Meat and fat that fly off to the right of a doner grill miss its drip tray. Please design the catcher for that side, 150 a year.

Measure x outward from the inner face of the tray's side wall, y rearward from the front end of the tray's rim, and z up from the rim's flat top. The rim is 47 wide and carries the part from y = 20, where the front catcher ends, to y = 330. Behind that stands the deck, which the tray must slide away from: its lip and the base's wall fill x = 16 to 23, up to z = 17. Cover this stretch too, to about y = 500. A guide rail's end stands at y = 550.

What lands on the catcher must slide back inward. It gets hot fat, daily washing and the cook's bare hands, but no real load.

The catcher has to stand on the rim in front and float over the deck behind, and one folded strip does both. It is 1.21 mm stainless 304, laser cut, folded and welded to the rim.

A foot 18 mm high stands on the rim from y = 22 to 326. From its top the flare rises outward at 17°, to 62 mm from the tray's wall, so fat and slices run back in. Behind y = 326 the foot stops and only the sloping blade goes on, to y = 502. It starts about 6 mm further out than the bend and passes some 4 mm above the deck's lip, so the tray can be drawn off with the flare on it.

The free corners are rounded, with 50 mm at the front, 28 at the rear and 15 at the inner rear corner, because hands wipe along them.

The model, in FreeCAD:

```python
"""Side flare. The brief's zero point lies at x = 325, y = -452, z = -6 here; the axes point the same way."""

import FreeCAD as App
import Part
from FreeCAD import Vector

THIN = 1.21
BEND = 1.3  # inside radius on the brake
DECK_LIP = 11
RIM_Z = -6
RIM_FRONT = -452
TRAY_X = 325
TRAY_REAR = -126


def round_edge(part, length, point, radius):
    """Rounds the edge of the given length that lies nearest to a point."""
    edges = [e for e in part.Edges if abs(e.Length - length) < 0.01]
    edge = min(edges, key=lambda e: e.CenterOfMass.distanceToPoint(point))
    return part.makeFillet(radius, [edge])


def folded(points, start, end):
    """A strip of sheet along y, bent to the right at each inner point. The (x, z) points trace one face; the metal lies to their left."""
    near = [Vector(x, start, z) for x, z in points]
    ways = [(b - a).normalize() for a, b in zip(near, near[1:])]
    far = []
    for k, p in enumerate(near):
        a, b = ways[max(k - 1, 0)], ways[min(k, len(ways) - 1)]
        far.append(p + Vector(-a.z - b.z, 0, a.x + b.x) * (THIN / (1 + a.dot(b))))
    corners = near + far[::-1]
    strip = Part.Face(Part.makePolygon(corners + [corners[0]])).extrude(Vector(0, end - start, 0))
    middle = Vector(0, (end - start) / 2, 0)
    for p, q in zip(near[1:-1], far[1:-1]):
        strip = round_edge(strip, end - start, q + middle, BEND + THIN)
        strip = round_edge(strip, end - start, p + middle, BEND)
    return strip


def round_corners(part, thick, corners):
    """Rounds the corners of a sheet that lie nearest to each (x, y, z, radius)."""
    for x, y, z, radius in corners:
        part = round_edge(part, thick, Vector(x, y, z), radius)
    return part


root, tip = (TRAY_X + 6, DECK_LIP + 1), (TRAY_X + 62, 29)
heel = [a + (b - a) / 10 for a, b in zip(root, tip)]

p = folded([(root[0], RIM_Z), root, tip], RIM_FRONT + 22, TRAY_REAR)
p = p.fuse(folded([heel, tip], TRAY_REAR, 50)).removeSplitter()  # it passes over the deck's lip
p = round_corners(p, THIN, [(tip[0], RIM_FRONT + 22, tip[1], 50), (tip[0], 50, tip[1], 28), (heel[0], 50, heel[1], 15)])

result = p
Part.show(result)
```
